Technicians will brush door frames with the outside of the left thigh, where a leg brace has a rope anchor and a circuit board. Design the tray that covers them. Sizes are forward and up from the knee's axis, and outward from the face of the thigh bar. The bar has 3.4 mm holes at (0, 90) and (0, 186), reached from behind. The anchor, 36 mm wide, is centred on (6, 124) and stands 18.2 mm out with its screw heads. The board is 28 × 56 mm, centred on (36, 164), with holes 17 mm above and below its centre. A 3 mm lead arrives at (10, 205) and a 2.5 mm lead leaves at (36, 116); a tug must not reach their plugs. A 3 mm face plate will be bonded on the outside. Stay within 32 mm of the bar, 40 mm behind and 70 mm ahead of the axis, and below 225 mm. A round knee cover of 44 mm radius turns underneath. Twenty a year.

At 20 a year a mould would not pay, so the tray is printed in PA12 powder and painted. That lets bosses, board posts and lead grips grow from one piece.

It is 11 mm deep, with 2 mm walls and a 1.5 mm web that the face plate stiffens. The web's inside lies 24.5 mm from the bar, so the anchor's screw heads clear it by 6 mm. Two tapered bosses reach down to the bar and take thread-forming screws from behind, so none shows outside.

Two posts, 5 mm high, carry the board. At each lead a notched rib holds the cable, and a tie behind it takes the pull before the plug does.

Openings of 26 and 28 mm in the web save weight and vanish under the face plate. A 0.6 mm chamfer round the rim makes the glue line an even seam. The lower edge stays outside the knee cover's 44 mm radius. A narrow notch is cut into it.

The model, in FreeCAD:

```python
"""Left thigh cover, drawn for the right leg with x forward, and mirrored at the end, so that forward is -x in the result.
y is up from the knee's axis, and z outward from the face plate's seat, which lies 26 mm out from the thigh bar's face.
Outward places in the constants count from the leg's middle, where the bar's face lies at 81."""

import math
import FreeCAD as App
import Part
from FreeCAD import Vector

PILOT = {2.2: 1.7, 2.9: 2.3}  # for thread-forming screws in PA12

THIGH_COVER_SCREWS = (90, 186)
THIGH_BAR_T = 5
THIGH_BAR_AT = 76  # the ribs' faces, on which the bars lie
COVER_FACE, COVER_DEPTH, FACE_T, TRAY_WALL, TRAY_WEB, BOSS_D = 110, 14, 3, 2, 1.5, 9
THIGH_COVER = [(-26, 214, 4), (-32, 190, 20), (-18, 100, 60), (-10, 66, 16), (10, 52, 6), (19, 52, 2), (14, 82, 2), (20, 83, 2), (31, 50, 4), (56, 58, 12), (60, 122, 80), (53, 214, 26), (10, 217, 40)]
THIGH_BOARD_AT = (36, 164)
THIGH_BOARD_HOLES = 17
THIGH_GRIPS, GRIP_RIB = [((10, 205), 99, 0, 3), ((36, 116), 98, 90, 2.5)], (2.5, 9)


def outline(corners, inset=0.0):
    """A face through corners (x, y, radius), drawn in by inset all round."""
    points = [Vector(c[0], c[1], 0) for c in corners]
    if sum(a.cross(b).z for a, b in zip(points, points[1:] + points[:1])) < 0:
        return outline(corners[::-1], inset)
    rounds = []
    for before, here, after, corner in zip(points[-1:] + points, points, points[1:] + points[:1], corners):
        a, b = (here - before).normalize(), (after - here).normalize()
        turn = math.atan2(a.cross(b).z, a.dot(b))
        here = here + Vector(-a.y - b.y, a.x + b.x, 0) * (inset / (1 + a.dot(b)))
        radius = max(corner[2] - math.copysign(1, turn) * inset, 0) if corner[2] else 0
        rounds.append([here, a, b, radius * abs(math.tan(turn / 2)), turn])
    for this, following in zip(rounds, rounds[1:] + rounds[:1]):  # two radii share a short side
        room = ((following[0] - this[0]).Length - 0.2) / max(this[3] + following[3], 1e-9)
        this[3], following[3] = this[3] * min(room, 1), following[3] * min(room, 1)
    edges = []
    for (here, a, b, reach, turn), following in zip(rounds, rounds[1:] + rounds[:1]):
        if reach:
            middle = here + (b - a).normalize() * (reach * math.tan(abs(turn) / 4))
            edges.append(Part.Arc(here - a * reach, middle, here + b * reach).toShape())
        edges.append(Part.LineSegment(here + b * reach, following[0] - following[1] * following[3]).toShape())
    return Part.Face(Part.Wire(edges))


def drill(piece, places, d, start=-400.0, depth=800.0):
    """The piece with holes: through it, or upward from a start to a depth."""
    for x, y in places:
        piece = piece.cut(Part.makeCylinder(d / 2, depth, Vector(x, y, start)))
    return piece


def peg(place, d, start, end):
    return Part.makeCylinder(d / 2, abs(end - start), Vector(*place, min(start, end)))


def slab(face, start, end):
    return face.translated(Vector(0, 0, start)).extrude(Vector(0, 0, end - start))


TRAY_DEPTH, TRAY_AT = COVER_DEPTH - FACE_T, COVER_FACE - FACE_T
THIGH_BOARD_BOSS = 5


def thigh_cover_outline(inset=0.0):
    return outline(THIGH_COVER, inset)


def cover_tray(shape, screws, bar_face, windows, grips):
    face, room = shape(), shape(TRAY_WALL)
    tray = slab(face, -TRAY_DEPTH, 0)
    top = max(tray.Faces, key=lambda f: f.CenterOfMass.z)
    tray = tray.makeChamfer(0.6, top.Edges)  # the seam under the face plate
    tray = tray.cut(slab(room, -TRAY_DEPTH - 1, -TRAY_WEB))
    for x, y, d in windows:
        tray = drill(tray, [(x, y)], d)
    for z in screws:
        boss = Part.makeCone(BOSS_D / 2, BOSS_D / 2 + 1.5, TRAY_AT - bar_face - TRAY_WEB, Vector(0, z, bar_face - TRAY_AT))
        tray = tray.fuse(boss).removeSplitter()
        tray = drill(tray, [(0, z)], PILOT[2.9], bar_face - TRAY_AT, 14)
    across = App.Placement(Vector(0, 0, 0), App.Rotation(Vector(1, 1, 1), 120))  # x to y, y to z, z to x
    for at, lateral, angle, d in grips:
        lead = App.Placement(Vector(*at, lateral - TRAY_AT), App.Rotation(Vector(0, 0, 1), angle))
        rib = slab(rounded(GRIP_RIB, 0.5), -d / 2 - 0.5, TRAY_AT - lateral - 1)
        tray = tray.fuse(rib.transformed(lead.toMatrix())).removeSplitter()
        notch = slab(outline([(-d / 2, -d, 0), (d / 2, -d, 0), (d / 2, d / 2, d / 2), (-d / 2, d / 2, d / 2)], -0.1), -GRIP_RIB[0], GRIP_RIB[0])
        tray = tray.cut(notch.transformed((lead * across).toMatrix()))
    return tray


def make_right_thigh_cover():
    cover = cover_tray(thigh_cover_outline, THIGH_COVER_SCREWS, THIGH_BAR_AT + THIGH_BAR_T, [(36, 98, 26), (4, 150, 28)], THIGH_GRIPS)
    for way in (-1, 1):
        at = (THIGH_BOARD_AT[0], THIGH_BOARD_AT[1] + way * THIGH_BOARD_HOLES)
        cover = cover.fuse(peg(at, 6, -TRAY_WEB - THIGH_BOARD_BOSS, -TRAY_WEB)).removeSplitter()
        cover = drill(cover, [at], PILOT[2.2], -TRAY_DEPTH, TRAY_DEPTH - 0.8)
    return cover.removeSplitter()


def rounded(size, radius, at=(0, 0)):
    return outline([(at[0] + a * size[0] / 2, at[1] + b * size[1] / 2, radius) for a, b in ((-1, -1), (1, -1), (1, 1), (-1, 1))])


result = make_right_thigh_cover().mirror(Vector(0, 0, 0), Vector(1, 0, 0))
Part.show(result)
```
